In a metering pump a crank turns and strokes a ceramic plunger through a ball joint, and one small part links the ball to the plunger. The plunger's end cap, 18 mm across, has a radial socket 6 mm wide whose floor is 2 mm from the plunger's axis; an M4 thread goes on 11 mm from there. The ball has a 6 mm bore and is 10 mm wide. Its middle slides between 28.7 and 22.8 mm from the plunger's axis in every turn, at up to 450 rpm. If the plunger seizes, the crank pushes with 300 N along it. The link must come out for every wash, and can be reached only from outside, through the ball. Sixty a year.

Since the ball slides along it on every turn, the link is a straight round pin with a hard, smooth surface: 420 stainless, turned, hardened, and ground to 5.97 mm where the ball runs.

It goes in through the ball and screws into the cap, so its M4 end is the thinner one and its outer end has a 1.6 mm screwdriver slot. The threaded end is 9 mm long and stays inside the cap. A relief behind the thread lets the shoulder seat on the socket's floor.

The pin is 28 mm long from that shoulder and ends 30 mm from the plunger's axis. That is 1.3 mm past the ball's middle at its outermost place, so the ball cannot run off.

The socket supports the pin up to the cap's surface at 9 mm. A seized plunger then bends it by 300 x 19.7 = 5900 N mm, which gives 5900 / 20.9 = 282 MPa, far below what hardened 420 bears.

CAD program (CadQuery, mm):

```python
"""Drive peg. Screws into the plunger's cap through the ball, in which it slides; its shoulder is z = 0."""

import cadquery as cq

LEAD_IN = 0.5
BALL_JOINT = (6, 16, 5)
PEG_SEAT, PEG_REACH, PEG_STUD, PEG_SLOT = 2, 30, (4, 9), (1.6, 1.5)  # seat and reach count from the plunger's axis; stud: diameter, length; slot: width, depth

diameter, length, (stud, stud_l) = BALL_JOINT[0] - 0.03, PEG_REACH - PEG_SEAT, PEG_STUD
root, groove = 3, 1.5
slot_width, slot_depth = PEG_SLOT

peg = (
    cq.Workplane("XY")
    .circle(diameter / 2)
    .extrude(length)
    .faces(">Z").edges().chamfer(LEAD_IN)
    .faces("<Z").edges().chamfer(0.3)
    .faces("<Z").workplane()
    .circle(root / 2)
    .extrude(groove)
    .faces("<Z").workplane()
    .circle(stud / 2)
    .extrude(stud_l - groove)
    .faces("<Z").edges().chamfer(0.4)
    .faces(">Z").workplane()
    .rect(2 * diameter, slot_width)
    .cutBlind(-slot_depth)
)

result = peg
```
